Two of these pull a cast zinc cap onto a steering lock's housing, round the column tube, and after final tightening nobody should be able to undo them with ordinary tools. Measured down from the cap's seat, the housing's M8 x 1.25 thread begins at 12.8 to 13.8 mm, depending on the tube, runs full for 13.5 mm and is open at its far end; the hole through the cap is at least 8.4 mm wide, and the seat lies in a round recess 13 mm across and 3 mm deep. The fitter first tightens lightly and may loosen again, then drives with a 13 mm socket until the drive comes away at 14 to 20 N m; 100,000 are needed a year, for a dry car interior.

The bolt needs two heads: one to drive and one that stays. A 13 mm hexagon, 5 mm high, sits on a neck above a smooth round head.

The neck sets the torque. At 4.8 mm and a shear strength of about 570 MPa it breaks at 570 x π x 4.8³ / 12 = 16.5 N m, near the middle of the range. That strength calls for hardened steel, here 23MnB4 with zinc plating.

The remaining head is 12.4 mm across, which leaves 0.3 mm all round in the recess, too little for pliers. Its rim is 3.4 mm high, and above that it slopes in to the neck, so there is little to grip.

The threaded shank is 28 mm long, so it uses nearly all of the full thread even with the thickest tube. At this volume the bolt is cold-headed and its thread rolled. The neck is an undercut that heading can't form, so it is turned afterwards.

The model, in CadQuery:

```python
"""Shear bolt."""

import cadquery as cq
from math import cos, radians

THREAD_D, THREAD_LENGTH = 8, 28
DOME_D, DOME_RIM, DOME_TOP = 12.4, 3.4, 4.8
NECK_D, NECK_TOP = 4.8, 9
HEX_AF, HEX_TOP = 13, 14

corner = HEX_AF / 2 / cos(radians(30))
profile = [
    (0, -THREAD_LENGTH),
    (THREAD_D / 2 - 0.8, -THREAD_LENGTH),
    (THREAD_D / 2, 0.8 - THREAD_LENGTH),
    (THREAD_D / 2, 0),
    (DOME_D / 2, 0),
    (DOME_D / 2, DOME_RIM),
    (NECK_D / 2 + 0.5, DOME_TOP),
    (NECK_D / 2, DOME_TOP + 0.5),
    (NECK_D / 2, NECK_TOP - 0.5),
    (NECK_D / 2 + 0.5, NECK_TOP),
    (corner + 0.1, NECK_TOP),
    (corner + 0.1, HEX_TOP - 0.7),
    (HEX_AF / 2 - 0.2, HEX_TOP),
    (0, HEX_TOP),
]

hexagon = cq.Workplane("XY").polygon(6, 2 * corner).extrude(2 * THREAD_LENGTH, both=True)
bolt = (
    cq.Workplane("XZ")
    .polyline(profile)
    .close()
    .revolve(360, (0, 0, 0), (0, 1, 0))
    .intersect(hexagon)
)

result = bolt
```
